A laser supply unit hangs on a shelf at its left side, so only its right side can be reached in service. This piece covers the top and the left of its chassis, which is 152 mm wide, 415 mm deep and 270 mm high. From the chassis' lower front edge, the left side has M3 threads at 55 mm back (45 and 231 mm up) and at 380 mm back (13 mm up). Two 8 mm pins on the shelf enter that side at 164 and 284 mm back, 13 mm up. On the right, a separate flat panel reaches up to 245 mm. The front plate is 155 × 272 mm and should finish flush. The top carries two 6 mm snap-in lamps 15 mm from the front, and an earth stud. Twelve a year are needed.

Service comes from the right, so that side must open without moving the hood. The hood is therefore a lopsided channel: a full left wall, the top, and a right flange only 26.5 mm deep. The flange ends 0.5 mm above the removable panel and hooks over the chassis. The screws are all on the left and stay untouched while the unit is mounted.

The front plate's 155 mm over a 152 mm chassis leaves 1.5 mm a side for the sheet and its play, which sets the sheet: DC01 at 1.2 mm, laser-cut and folded twice. Sheet of 1.5 mm would leave no play across the chassis: the hood would be 152 mm inside, and powder coat on the four mating faces takes about 0.3 mm, so it would jam. With 1.2 mm sheet and the outside kept at 155 mm, the inside is 155 − 2 × 1.2 = 152.6 mm, which leaves 0.3 mm of play after the coat for error in the folds, and both sides stay within about 0.15 mm of the front plate's edges. Whoever picks the lamps is asked for a type that snaps into 1.2 mm sheet. The top lies 0.8 mm over the chassis, so its outside comes to 272 mm.

The pin holes are 9.5 mm for 8 mm pins, because the chassis should locate on them and the hood should not. The lamps' 6.2 mm holes and the earth stud's hole are cut in the same flat blank.

CAD program (FreeCAD, mm):

```python
"""Laser hood."""

import math

import FreeCAD as App
import Part
from FreeCAD import Vector

CLEAR = {3: 3.4, 4: 4.5, 5: 5.5, 6: 6.6, 8: 9, 10: 11}
HOOD_T = 1.2
HOOD_GAP = 0.8  # under the top
HOOD_PLAY = 0.6  # across the chassis, for the coat and the folds; half of it is drawn on each side
SEAM_GAP = 0.5  # over the removable side panel
LIP_SCREW_Z = 13
Z_Y = 860
LASER_AT, LASER_BOX = (512.5, 636, 847), (152, 415, 270)
LASER_W, LASER_H = LASER_BOX[0] + HOOD_PLAY + 2 * HOOD_T, LASER_BOX[2] + HOOD_GAP + HOOD_T
LAMP_X = (20, 35)
LAMP_Y = 15
HOOD_SCREW_Y, HOOD_SCREW_Z, HOOD_REAR_Y = 55, (45, 231), 380
HOOD_SEAM_Z = 245
HOOD_EARTH_AT = (-5, 372)
SHELF_PIN, SHELF_PIN_Y = (8, 18), 60  # the shelf's two pins: diameter and length; half their spacing
LEFT, UP = Vector(-1, 0, 0), Vector(0, 0, 1)


def pm(half, middle=0):
    return middle - half, middle + half


def bent(x, top, r, left_z, right_z):
    """One side of the bent sheet's section: up the left wall, across the top and down the right wall."""
    k = r * (1 - math.sqrt(0.5))
    a, b = Vector(-x, 0, left_z), Vector(-x, 0, top - r)
    c, d = Vector(-x + r, 0, top), Vector(x - r, 0, top)
    e, f = Vector(x, 0, top - r), Vector(x, 0, right_z)
    return [
        Part.LineSegment(a, b).toShape(),
        Part.Arc(b, Vector(-x + k, 0, top - k), c).toShape(),
        Part.LineSegment(c, d).toShape(),
        Part.Arc(d, Vector(x - k, 0, top - k), e).toShape(),
        Part.LineSegment(e, f).toShape(),
    ], a, f


def hood(left_z, right_z):
    x = LASER_W / 2
    outer, outer_left, outer_right = bent(x, LASER_H, 2 * HOOD_T, left_z, right_z)
    inner, inner_left, inner_right = bent(x - HOOD_T, LASER_H - HOOD_T, HOOD_T, left_z, right_z)
    ends = [
        Part.LineSegment(outer_left, inner_left).toShape(),
        Part.LineSegment(outer_right, inner_right).toShape(),
    ]
    section = Part.Wire(Part.sortEdges(outer + inner + ends)[0])
    return Part.Face(section).extrude(Vector(0, LASER_BOX[1], 0))


def side_hole(d, y, z):
    """From the chassis' side out through the left wall."""
    return Part.makeCylinder(d / 2, HOOD_PLAY + HOOD_T, Vector(-LASER_BOX[0] / 2, y, z), LEFT)


def top_hole(d, x, y):
    """From the chassis' top out through the hood's top."""
    return Part.makeCylinder(d / 2, HOOD_GAP + 2 * HOOD_T, Vector(x, y, LASER_BOX[2]), UP)


def make_laser_hood():
    # the right wall ends above the removable side panel
    cover = hood(1, HOOD_SEAM_Z + SEAM_GAP)
    holes = [side_hole(CLEAR[3], HOOD_SCREW_Y, z) for z in HOOD_SCREW_Z]
    holes.append(side_hole(CLEAR[3], HOOD_REAR_Y, LIP_SCREW_Z))
    holes += [top_hole(6.2, x, LAMP_Y) for x in LAMP_X]
    holes += [side_hole(SHELF_PIN[0] + 1.5, y, LIP_SCREW_Z) for y in pm(SHELF_PIN_Y, Z_Y - LASER_AT[1])]
    holes.append(top_hole(4, *HOOD_EARTH_AT))
    return cover.cut(holes)


result = make_laser_hood()
Part.show(result)
```
